- Divides the two sides of a robot vacuum's fan: suction chamber below, fan housing above.
- Datum: fan axis; x sideways, y rearward, heights from the face the fan housing stands on.
- Below: chamber wall, half circle of radius 37.5 behind the axis, straight sides to y −52.5. Its seal needs a flat face at −1.6.
- Above: spiral housing, inner radius 31 growing to 39, walls 1.8, outlet x 17 to 39 running to y 33.
- Impeller: intake 28 mm across, lowest face at 0.6, 14,000 rpm.
- The dust bin's outlet, 64 by 6.4 mm, centred at y −44.9, presses a 3 mm wide foam seal onto the upper face with about 4 N.
- Screw posts: (−42, −18), (44, −22), (−29, 31).
- 500 Pa across it, filtered air. Make 100,000 a year.

Air comes down from the bin and goes back up into the fan, so one flat plate can be the chamber's ceiling and the housing's floor. It has two openings: a port of 64 by 6.4 mm under the bin, and the fan's eye.

Less the two openings, suction pulls on at most 5,200 mm², or 2.6 N at 500 Pa, and the bin's seal adds 4 N. ABS 1.6 mm thick carries that, resting on the chamber's seal and three posts. It is injection moulded, with no ribs, because seals lie on both faces.

The eye narrows from 29 to 27 mm over the first millimetre, which leads the air in. At 27 mm it is smaller than the impeller's 28 mm intake, so the stream enters without striking the edge. The outline overhangs the chamber wall by 1 mm. Three ears take the screws that also hold the housing.

The part in CadQuery (millimetres):

```python
"""Scroll base. The origin lies on the fan axis, 10.6 below the face the fan housing stands on; PORT_Y, PLENUM_Y and FAN_Y count from the robot's centre."""

from math import acos, atan2, cos, degrees, hypot, radians, sin
import cadquery as cq

THIN = 1.6
DRAFT = 0.6
CLEAR_S = 2.5
PORT_X, PORT_Y = 32, (43.9, 50.3)
FAN_Y = 92
PLENUM_R = 37.5
PLENUM_Y = 39.5
FAN_Z = 10.6
EYE_D = 28
VOLUTE, OUTLET_X, OUTLET_Y = (31, 39), 17, 33
FAN_EARS = [(-42, -18), (44, -22), (-29, 31)]

low = FAN_Z - THIN
base = cq.Plane(origin=(0, 0, low))


def polar(r, angle, centre=(0, 0)):
    return centre[0] + r * cos(radians(angle)), centre[1] + r * sin(radians(angle))


def link(a, b, ra, rb):
    """Two circles and the tangents between them."""
    line = degrees(atan2(b[1] - a[1], b[0] - a[0]))
    spread = degrees(acos((ra - rb) / hypot(b[0] - a[0], b[1] - a[1])))
    near = [polar(ra, line + turn, a) for turn in (spread, 180, -spread)]
    far = [polar(rb, line + turn, b) for turn in (-spread, 0, spread)]
    return (
        cq.Workplane(base)
        .moveTo(*near[0])
        .threePointArc(near[1], near[2])
        .lineTo(*far[0])
        .threePointArc(far[1], far[2])
        .close()
    )


def volute(grow, start, end):
    """The scroll opens out counter-clockwise, from its tongue to the outlet."""
    points = [
        polar(VOLUTE[0] + grow + (VOLUTE[1] - VOLUTE[0]) * (angle - 60) / 300, angle)
        for angle in (start, 110, 160, 210, 260, 310, 360)
    ]
    return (
        cq.Workplane(base)
        .moveTo(*points[0])
        .threePointArc(points[1], points[2])
        .threePointArc(points[3], points[4])
        .threePointArc(points[5], points[6])
        .lineTo(points[6][0], end)
        .lineTo(OUTLET_X - grow, end)
        .lineTo(OUTLET_X - grow, points[0][1] + 2)
        .close()
    )


def make_scroll_base():
    # plenum floor
    r = PLENUM_R + 1
    length = FAN_Y - PLENUM_Y + 1
    part = (
        cq.Workplane(base)
        .center(0, -length / 2)
        .rect(2 * r, length)
        .extrude(THIN)
        .edges("|Z and <Y")
        .fillet(6)
        .union(cq.Workplane(base).circle(r).extrude(THIN))
    )

    # scroll floor
    part = part.union(volute(1.8, 64, OUTLET_Y).extrude(THIN))

    # fan ears
    for ear in FAN_EARS:
        part = part.union(link(ear, (0.7 * ear[0], 0.7 * ear[1]), 3.2, 6).extrude(THIN, taper=DRAFT))
    part = part.cut(cq.Workplane(base).pushPoints(FAN_EARS).circle(CLEAR_S / 2).extrude(THIN))

    # eye, flared at the bottom
    eye = (
        cq.Workplane("XZ")
        .polyline([
            (0, low),
            (EYE_D / 2 + 0.5, low),
            (EYE_D / 2 - 0.5, low + 1),
            (EYE_D / 2 - 0.5, FAN_Z),
            (0, FAN_Z),
        ])
        .close()
        .revolve(360, (0, 0, 0), (0, 1, 0))
    )

    # port
    port = (
        cq.Workplane(base)
        .center(0, (PORT_Y[0] + PORT_Y[1]) / 2 - FAN_Y)
        .rect(2 * PORT_X, PORT_Y[1] - PORT_Y[0])
        .extrude(THIN)
        .edges("|Z")
        .fillet(2)
    )
    return part.cut(eye).cut(port)


result = make_scroll_base()
```
